The hopper of a kitchen grater swings open for washing. This piece keeps it shut and lets go when the user pulls.

Datum: the outer face of the hopper's rear wall, on the line of two rivet holes, 2.1 mm in diameter and 6 mm apart.
- The fixed stud's foot is centred 17.2 mm from that line toward the handle and 9.5 mm out from the wall. It stands on a face that leans 35° away from the wall, and points outward.
- The stud is a cone 2 mm high, 6 mm across at the foot and 2 mm at the top.
- It must snap on by itself when the hopper is closed, and come off with a pull of 20 N or less at the hopper's mouth.
- Rivets are 2 mm, with 3.5 mm heads.
- Washed daily in a dishwasher, never oiled.
- 200,000 a year are needed.

The piece must spring 2 mm over the stud at every wash and come back, so it is a leaf of 0.5 mm extra-hard 301 strip, 12 mm wide.

From the rivet heads to the far edge of the eye it is about 21 mm long. It is bent 4° nearer the wall than it sits, so that it presses on the stud's face; this preload is 1.4 mm at that edge. Lifting it 2 mm more gives 3 × 190,000 × 0.5 × 3.4/(2 × 21²) = 1,100 MPa. Soft stainless would stay bent, and so might full-hard 301, which can yield at 965 MPa. Extra-hard strip with a yield strength of at least 1,200 MPa should not, but repeated opening and the 20 N pull need a test.

The foot lies flat on the wall. The leaf then leans out 35° to lie on the stud's face; it is made with a lean of 31°, and the stud's face holds it out the other 4°. Its eye is 6.8 mm, set so that only 0.1 mm of play is left on the side that holds. The end is a 3.2 mm lip turned up 40°, which rides over the stud on closing. Bends have a 2 mm radius, four thicknesses, so that hard strip does not crack. It is blanked and bent on a multi-slide.

The model, in FreeCAD:

```python
"""Catch, drawn as it sits on the stud; free, the leaf leans out 31°, not 35°.

The rivet line is at X = 25 and the wall's outer face at Z = 0. X runs toward the hopper's mouth, Z out from the wall.
"""

from math import cos, radians, sin, tan
import FreeCAD as App
import Part
from FreeCAD import Vector

WIRE_D = 4.5
LEG_Z = 6.5
HANDLE_TO = -28
KEEPER_R = 0.8
KEEPER_BEND = 75
PIP_AT, PIP_D, PIP_H = 7.5, 2, 2  # the stud, with flanks at 45 degrees
MOUTH_L = 48
DEPTH = 52
TAPER = 10
CATCH_T, CATCH_W, CATCH_FOOT, CATCH_BEND_R, CATCH_CORNER = 0.5, 12, 28.5, 2, 1.5
EYE_D = 6.8
EYE_PLAY = 0.1
LIP_FROM = 5
LIP_L = 3.2
LIP_LEAN = 40
RIVET_HOLE = 2.1
RIVET_AT = 25
RIVET_PITCH = 6
HANDLE_TILT = 10


def pos(x, y, z):
    return App.Placement(Vector(x, y, z), App.Rotation())


def turn(axis, angle):
    return App.Placement(Vector(0, 0, 0), App.Rotation(axis, angle))


def side_point(location):
    """The (x, z) of a location, for the side view."""
    return location.Base.x, location.Base.z


X, Y, Z = Vector(1, 0, 0), Vector(0, 1, 0), Vector(0, 0, 1)

HANDLE_Z = LEG_Z + WIRE_D / 2
WALL = MOUTH_L / 2 * cos(radians(TAPER)) - DEPTH * sin(radians(TAPER))
FRONT_WALL = turn(Y, 90 - TAPER) * pos(0, 0, WALL)
REAR_WALL = turn(Z, 180) * FRONT_WALL
KEEPER = pos(HANDLE_TO, 0, HANDLE_Z - KEEPER_R) * turn(Y, KEEPER_BEND) * pos(0, 0, KEEPER_R) * turn(X, 180)
PIP = REAR_WALL.inverse() * turn(Y, -HANDLE_TILT) * KEEPER * pos(PIP_AT, 0, CATCH_T)
EYE = PIP * pos((EYE_D - PIP_D) / 2 - PIP_H - EYE_PLAY, 0, 0)
LIP = PIP * pos(-LIP_FROM, 0, 0)
TIP = LIP * turn(Y, LIP_LEAN) * pos(-LIP_L, 0, 0)
CATCH_SLOPE = 90 + TAPER + HANDLE_TILT - KEEPER_BEND

# The side view: the upper corners, and those below them by the sheet's thickness
tip, crest = side_point(TIP), side_point(LIP)
knee = (crest[0] + (crest[1] - CATCH_T) / tan(radians(CATCH_SLOPE)), CATCH_T)
tip_under = side_point(TIP * pos(0, 0, -CATCH_T))
crest_under = side_point(LIP * turn(Y, LIP_LEAN / 2) * pos(0, 0, -CATCH_T / cos(radians(LIP_LEAN / 2))))
knee_under = (knee[0] - CATCH_T * tan(radians(CATCH_SLOPE / 2)), 0)


def bends(shape, *points):
    """Selects the edges across the sheet at two corners of the side view."""
    return [
        min(shape.Edges, key=lambda e: e.CenterOfMass.distanceToPoint(Vector(x, 0, z)))
        for x, z in points
    ]


outline = [tip, crest, knee, (CATCH_FOOT, CATCH_T), (CATCH_FOOT, 0), knee_under, crest_under, tip_under]
side = Part.makePolygon([Vector(x, -CATCH_W / 2, z) for x, z in outline + outline[:1]])
catch = Part.Face(side).extrude(Vector(0, CATCH_W, 0))
catch = catch.makeFillet(CATCH_BEND_R, bends(catch, crest, knee))
catch = catch.makeFillet(CATCH_BEND_R + CATCH_T, bends(catch, crest_under, knee_under))
catch = catch.makeFillet(CATCH_CORNER, [e for e in catch.Edges if abs(e.Length - CATCH_T) < 0.01])

eye = Part.makeCylinder(EYE_D / 2, 2 * CATCH_T)
eye.Placement = EYE * pos(0, 0, -2 * CATCH_T)
rivets = [
    Part.makeCylinder(RIVET_HOLE / 2, 4 * CATCH_T, Vector(RIVET_AT, y, -2 * CATCH_T))
    for y in (-RIVET_PITCH / 2, RIVET_PITCH / 2)
]

result = catch.cut([eye] + rivets)
Part.show(result)
```
